- Clamps the end of a leather foot strap to the sole of an exoskeleton.
- Strap: 56 mm wide and 2 mm thick. It lies flat for 20 mm from its end, then turns upward.
- Sole: flat metal with three M3 threads, 20 mm apart, in a row 9 mm from the strap's end.
- An insole 5 mm thick surrounds the spot, with a notch 57 mm long and 20.5 mm deep from the sole's edge. The wearer's shoe rests on the insole, so nothing may stand above it.
- The strap holds a shod foot of 1.3 kg as the leg swings.
- Indoor use; eight a year.

Leather tears at single screws, so the pressure has to be spread over the strap's whole width. A flat bar of 56 × 18 mm does that, and stops 2 mm short of where the strap turns up.

The insole decides the thickness: 5 mm less 2 mm of leather leaves 3 mm. The screw heads must disappear too, so the three holes are countersunk. That takes about 1.7 mm and leaves 1.3 mm of metal under each cone, enough for M3 screws that only squeeze leather.

I cut the outline by laser from 3 mm 6061 sheet, then drill and countersink the holes. The corners are rounded to 2 mm. The screws sit on the bar's centre line, so it presses evenly and fits at any of the straps.

The part in build123d (millimetres):

```python
"""Strap clamp."""

from collections import namedtuple
from build123d import *

Z = Vector(0, 0, 1)
UP = (Align.CENTER, Align.CENTER, Align.MIN)
PITCH = {3: 0.5, 4: 0.7, 5: 0.8, 6: 1, 8: 1.25}
CLEARANCE = {3: 3.4, 4: 4.5, 5: 5.5, 6: 6.6, 8: 8.5}
STRAP_W = 56
STRAP_SCREW_Y = (-20, 0, 20)
CLAMP_W = 18
CLAMP_T = 3
Drilling = namedtuple("Drilling", "kind d at along depth blind sunk", defaults=(False, False))


def clear(m, points, along, depth, sunk=False):
    """Clearance holes for a screw; sunk: for an ISO 10642 head."""
    return [Drilling("drill", CLEARANCE[m], Vector(p), along, depth, False, 2.24 * m if sunk else False) for p in points]


def pilot(hole):
    """Diameter and full depth of the drill that goes first."""
    if hole.kind == "tap":
        return round(hole.d - PITCH[hole.d] + 0.001, 1), hole.depth + 2 * PITCH[hole.d] * hole.blind
    if hole.kind == "ream":
        return round(hole.d - (0.2 if hole.d < 13 else 0.25), 2 if hole.d > 13 else 1), hole.depth + 0.5 * hole.blind
    return hole.d, hole.depth


def drill(holes):
    """Cuts the holes from the part being built; a blind one ends in the drill's point."""
    for hole in holes:
        d, depth = pilot(hole)
        with Locations(Plane(hole.at, z_dir=hole.along)):
            Cylinder(hole.d / 2, hole.depth, align=UP, mode=Mode.SUBTRACT)
            if hole.sunk:
                Cone(hole.sunk / 2, 0, hole.sunk / 2, align=UP, mode=Mode.SUBTRACT)
            if hole.blind:
                Cylinder(d / 2, depth, align=UP, mode=Mode.SUBTRACT)
                with Locations((0, 0, depth)):
                    Cone(d / 2, 0, 0.3 * d, align=UP, mode=Mode.SUBTRACT)


CLAMP_HOLES = clear(3, [(0, y, CLAMP_T) for y in STRAP_SCREW_Y], -Z, CLAMP_T, sunk=True)

with BuildPart() as clamp:
    with BuildSketch():
        RectangleRounded(CLAMP_W, STRAP_W, 2)
    extrude(amount=CLAMP_T)
    drill(CLAMP_HOLES)

result = clamp.part
```
